- A bioreactor's feed line needs a second hose inlet, so that two liquids can share one port. This part is that inlet.
- Main tube: upright, of 316L, 4.5 mm outside. The inlet's axis crosses the tube's axis at the datum point and rises at 35° from it.
- The tube has a 2.1 mm side hole, centred 3.2 mm above the datum. The joint must be tight at 0.5 bar and leave no loose parts.
- Main hose: it covers the tube from 12 mm above the datum upward, and is about 6 mm across once fitted.
- The inlet's own hose is of the same size, with a 3.5 mm bore. It needs 12 mm of grip and a place for a tie.
- Conditions: culture feeds, then steam at 121 °C.
- Quantity: 600 a year, two per vessel.

Two hoses have to fit side by side on a joint only a few millimetres wide, and that sets the length. The saddle, cut at 35°, runs up to 7.2 mm along the branch. With the end at 25 mm, 17.8 mm remain: 12 mm for the hose and nearly 6 mm for the weld. The hose then starts 13 mm from the crossing, where it clears the main hose by 13 sin 35° - 3 cos 35° - 3 = 2 mm.

The branch is cut from 316L tube, 4.5 mm outside with a 2.1 mm bore, so it welds to the main tube and its bore matches the side hole. The barb is turned on its end.

A 4.6 mm end mill, set at 35°, cuts the saddle, as a drill would skid off the slanting wall. That is 0.1 mm more than the main tube, so the branch sits close all round and the weld has little gap to fill.

The barb is the tube's full 4.5 mm, tapering to 3.7 mm at the tip. A 3.7 mm neck behind it, 5 mm long, takes the tie.

The model, in OpenSCAD:

```openscad
// Feed branch, drawn upright: the origin is the datum point and z runs along the branch,
// so the main tube leans 35° from z, toward -x.

$fn = 96;

FEED_D = 4.5;
FEED_BORE = 2.1;
BRANCH_ANGLE = 35;
BRANCH_L = 25;
// for 3.5 mm hose and a tie
BARB_D = 3.7;
BARB_L = 2.5;
BARB_NECK = 5;
FEED_HOLE = FEED_D + 0.1;

// A feed tube with a barb at z1, its bore, and the neck behind the barb.
module barbed(z0, z1) {
    rotate_extrude()
        difference() {
            polygon([
                [FEED_BORE / 2, z0],
                [FEED_D / 2, z0],
                [FEED_D / 2, z1 - BARB_L],
                [BARB_D / 2, z1],
                [FEED_BORE / 2, z1]
            ]);
            translate([BARB_D / 2, z1 - BARB_L - BARB_NECK])
                square([FEED_D, BARB_NECK]);
        }
}

difference() {
    barbed(1, BRANCH_L);
    // the saddle that sits on the feed tube
    rotate([0, 180 - BRANCH_ANGLE, 0])
        cylinder(h = 2 * BRANCH_L, d = FEED_HOLE, center = true);
}
```
